Two battery packs stand side by side on a drone's tray. Each is pushed forward by hand until its outer front corner is held; straps then hold it down. This part is that corner, on the left and on the right.

- Pack: 96 mm wide, 244 mm long and 163 mm high, about 4 kg. It rests on pads 3 mm over the tray.
- Tray: 2 mm aluminium, which may be drilled where needed. From the pack's corner it runs on 12 mm to the side and 19 mm to the front.
- The pack must find its place without being aimed, and come out freely.
- With the aircraft on its side, the part holds one pack's weight, 39 N.
- Dirt and rain are usual.
- Yearly need: 50.

An L-shaped wall round the corner stops the pack forward and sideways. Both legs are 36 mm long, so the same piece fits left and right after a quarter turn. I print it in PA12, which doesn't scratch the pack.

The wall is 26 mm high. A 3 mm chamfer along its top inner edges leads in only a pack that is let down from above; below it, up to 20 mm of wall bear on the pack over its pads. The seat is set 0.5 mm off the pack for dirt and free movement.

The pack is pushed in from behind. If the side leg ended square, a pack that comes more than 0.5 mm too far out would run against that end. So the upright inner edge at the free end of both legs has a 5 mm chamfer. It catches a pack that is up to 5.5 mm too far out, leaves 2 mm of wall at the tip and stays clear of the pilot holes.

The wall is 7 mm thick, enough for a 2.3 mm pilot hole in each leg, for tapping screws from under the tray. It also stays inside the tray's edge. With 39 N at 23 mm height on one leg, of which the upright chamfer leaves 31 mm at full thickness, the foot sees 39 × 23 / (31 × 7² / 6) = 3.5 MPa.

The screws must hold the foot down against the same load. If the loaded leg's own screw did it alone, 3.5 mm from the wall's outer edge, it would be pulled with 39 × 23 / 3.5 = 256 N. A 2.9 × 9.5 mm screw has 7.5 mm of its length in the leg, so the PA12 round it sees 256 / (π × 2.9 × 7.5) = 3.7 MPa in shear, and it bears several times that.

The part in OpenSCAD (millimetres):

```openscad
// Battery guide. A corner that a pack's nose is pushed into.

$fn = 96;

TAPPING_PILOT = 2.3;
GUIDE_L = 36;
GUIDE_T = 7;
GUIDE_H = 26;
GUIDE_SCREW = 26;
END_LEAD_IN = 5;  // upright, at the free end of each leg, for a pack that is pushed in from behind
GUIDE_SCREWS = [[GUIDE_SCREW, -GUIDE_T / 2], [-GUIDE_T / 2, GUIDE_SCREW]];
height = GUIDE_H;
lead_in = 3;
corner_r = 6;
screw_depth = 10;
eps = 0.01;

module outline() {
    c = corner_r - GUIDE_T;
    polygon(concat(
        [for (i = [0 : 24]) let (a = 180 + i * 90 / 24) [c + corner_r * cos(a), c + corner_r * sin(a)]],
        [[GUIDE_L, -GUIDE_T], [GUIDE_L, 0], [0, 0], [0, GUIDE_L], [-GUIDE_T, GUIDE_L]]
    ));
}

// The pack's space, widening at 45 degrees towards the top
module top_lead_in() {
    far = GUIDE_L + 1;
    low = far - eps;
    high = far + lead_in + eps;
    translate([far, far, height - lead_in - eps])
        linear_extrude(height = lead_in + 2 * eps, scale = high / low)
            translate([-low, -low])
                square(low);
}

difference() {
    linear_extrude(height = height)
        outline();

    top_lead_in();

    for (p = [[GUIDE_L, 0], [0, GUIDE_L]])
        translate([p[0], p[1], -eps])
            cylinder(r = END_LEAD_IN, h = height + 2 * eps, $fn = 4);  // a square on its corner cuts the chamfer

    for (p = GUIDE_SCREWS)
        translate([p[0], p[1], -eps])
            cylinder(d = TAPPING_PILOT, h = screw_depth + eps);
}
```
